- The pin joins the presser arm of a hand-held cheese grater to the forked end of its handle, for good.
- Measured from the outer seat on the first cheek: the first cheek's inner face lies at 3.1 mm, the second's at 15.7 mm and its outer seat at 18.8 mm. Both seats are floors of round recesses, 5.4 mm across and 0.6 mm deep.
- The arm fills most of the space between the cheeks, has a 3.5 mm hole and must swing freely.
- The holes in the cheeks can be made to suit the pin. The cheeks are plastic and must not be squeezed onto the arm.
- Load: 90 N across the pin, shared by both cheeks.
- Washed in hot water, with salt and fat about.
- 100,000 a year.

A plain rivet would pull the cheeks together and clamp the arm. This one has a shoulder. Its 3.4 mm body is 15.7 mm long, so it ends at the inner face of the second cheek and holds the cheeks apart. Only a 2.6 mm shank goes on through that cheek. The body leaves 0.1 mm of play in the arm's hole.

The head is 5 mm across and 0.8 mm high, and sits almost flush in its recess. The other end is hollowed to 1.7 mm, so that it rolls over into a 4 mm collar with little force on the plastic.

Each cheek takes 45 N, which shears the thin shank at 45/5.3 = 8.5 MPa. Strength is no issue, but salt is, so the pin is stainless steel 304, cold headed from wire, tumbled and passivated.

The part in FreeCAD (millimetres):

```python
"""Hinge pin."""

import FreeCAD as App
import Part
from FreeCAD import Vector

TAIL_X = 10
CHEEK_X = 6.3
EYE_D, PIN_PLAY, PIN_HEAD_D, PIN_HEAD_H, PIN_SUNK = 3.5, 0.1, 5, 0.8, 0.6
SHANK_D, HOLLOW_D, ROLL_D, ROLL_H = 2.6, 1.7, 4, 0.45  # a shoulder rivet, rolled over on the far cheek
PIN_D = EYE_D - PIN_PLAY


def pin_outline(rolled=True):
    """(radius, z) from the hollow end to the head, which bears on z = 0. The shoulder keeps the cheeks off the arm."""
    r, shank, hollow, head = PIN_D / 2, SHANK_D / 2, HOLLOW_D / 2, PIN_HEAD_D / 2
    shoulder, seat = PIN_SUNK - TAIL_X - CHEEK_X, 2 * (PIN_SUNK - TAIL_X)
    tip = seat - ROLL_H * (1 if rolled else (ROLL_D ** 2 - HOLLOW_D ** 2) / (SHANK_D ** 2 - HOLLOW_D ** 2))
    end = ((ROLL_D / 2, tip), (ROLL_D / 2, seat), (shank, seat)) if rolled else ((shank, tip),)
    return (0, seat + 0.5), (hollow, seat + 0.5), (hollow, tip), *end, (shank, shoulder), (r, shoulder), (r, 0), (head, 0), (head, PIN_HEAD_H - 0.4), (head - 0.6, PIN_HEAD_H), (0, PIN_HEAD_H)


rolled = True

points = [Vector(x, 0, z) for x, z in pin_outline(rolled)]
profile = Part.Face(Part.makePolygon(points + points[:1]))
pin = profile.revolve(Vector(0, 0, 0), Vector(0, 0, 1), 360)

result = pin
Part.show(result)
```
